The base of a telescopic pallet fork needs a part that carries two track rollers, one on each side of its two walls. Measured from the mid-plane between the walls, these 10 mm plates have their inner faces at 16 mm on either side, with reamed 25 mm holes in line; a roller of 25 mm bore, 62 mm diameter and 25 mm width stands against each outer face at 26 mm, and a moving skirt passes at 55 mm. Both rollers can press vertically with 28 kN at once, at −30 °C, and each must be greased from its own end through a flush nipple of 4 × 5 mm. The walls are already bolted together when the part goes in from one side; 1,200 are needed a year.

Each roller overhangs its wall, so bending between the walls decides. From the middle of the roller to the middle of its wall, 28 kN × 17.5 mm = 490 Nm, which on a 25 mm section is about 320 MPa. That suits 42CrMo4, quenched and tempered to a yield point of about 750 MPa, turned and ground.

One through stud balances the two rollers across the base. It has to pass both walls, so only the 10 mm in the wall where it enters is a press seat, 25.03 mm in diameter. The rest is ground to 24.98 mm, slides through the first hole and fits the far wall and both rollers closely.

A groove of 23.9 mm outside each roller takes a standard circlip. The ends stand 54 mm from the middle, 1 mm short of the skirts.

A nipple seat in each end leads to a 2.5 mm cross hole under the middle of the roller. The cross hole is set to the side, away from the vertical load. The drilling stops before the wall, so the most stressed section stays solid.

The part in CadQuery (millimetres):

```python
"""Roller stud."""

import cadquery as cq

PRESS = 0.03
JOURNAL_PLAY, CLIP_PLAY = 0.02, 0.1
SHAFT_CLIPS = {25: dict(t=1.2, groove=23.9, edge=1.7)}  # DIN 471
NIPPLE_D = 4
GREASE_D = 2.5
WALL_T = 10
WALL_GAP = 32
WALL_X = WALL_GAP / 2 + WALL_T
BASE_ROLLER = (25, 62, 25)
POINT = 0.3  # length of a drill's point, in diameters


def grease_holes(end, bearing, radius):
    """A nipple's seat in the end face at one height, and the cross hole at another that opens under the bearing."""
    ream, d, countersink = NIPPLE_D - PRESS, NIPPLE_D - 0.2, NIPPLE_D + 1
    bottom = bearing - 2 - POINT * d
    seat = (
        cq.Workplane("XZ")
        .polyline([
            (0, end),
            (countersink / 2, end),
            (ream / 2, end - (countersink - ream) / 2),
            (ream / 2, bottom + POINT * d),
            (d / 2, bottom + POINT * d),
            (0, bottom),
        ])
        .close()
        .revolve(360, (0, 0), (0, 1))
    )
    tip = POINT * GREASE_D
    cross = (
        cq.Workplane("XZ")
        .polyline([
            (radius, bearing),
            (radius, bearing + GREASE_D / 2),
            (1, bearing + GREASE_D / 2),
            (1 - tip, bearing),
        ])
        .close()
        .revolve(360, (0, bearing), (1, bearing))
    )
    return seat.union(cross)


def journal_length(roller):
    bore, _, width = roller
    return width + SHAFT_CLIPS[bore]["t"] + CLIP_PLAY + SHAFT_CLIPS[bore]["edge"]


def journal_section(roller, face=0):
    """From the face on which the roller stands, over the circlip's groove, to the end."""
    bore, _, width = roller
    r, groove = (bore - JOURNAL_PLAY) / 2, SHAFT_CLIPS[bore]["groove"] / 2
    past, end = width + SHAFT_CLIPS[bore]["t"] + CLIP_PLAY, journal_length(roller)
    return [(radius, face + z) for radius, z in ((r, 0), (r, width), (groove, width), (groove, past), (r, past), (r, end - 0.3), (r - 0.3, end), (0, end))]


ROLLER_STUD = (BASE_ROLLER, WALL_X, WALL_GAP / 2)  # tight in the right wall, a close fit in the left


def through_stud(roller, face, start):
    journal, seat = journal_section(roller, face), (roller[0] + PRESS) / 2
    holes = grease_holes(face + journal_length(roller), face + roller[2] / 2, roller[0] / 2)
    return (
        cq.Workplane("XZ")
        .polyline([
            *[(r, -z) for r, z in journal[:0:-1]],
            (journal[0][0], start),
            (seat, start + 0.5),
            (seat, face - 0.5),
            *journal,
        ])
        .close()
        .revolve(360, (0, 0), (0, 1))
        .cut(holes)
        .cut(holes.mirror("XY"))
    )


result = through_stud(*ROLLER_STUD)
```
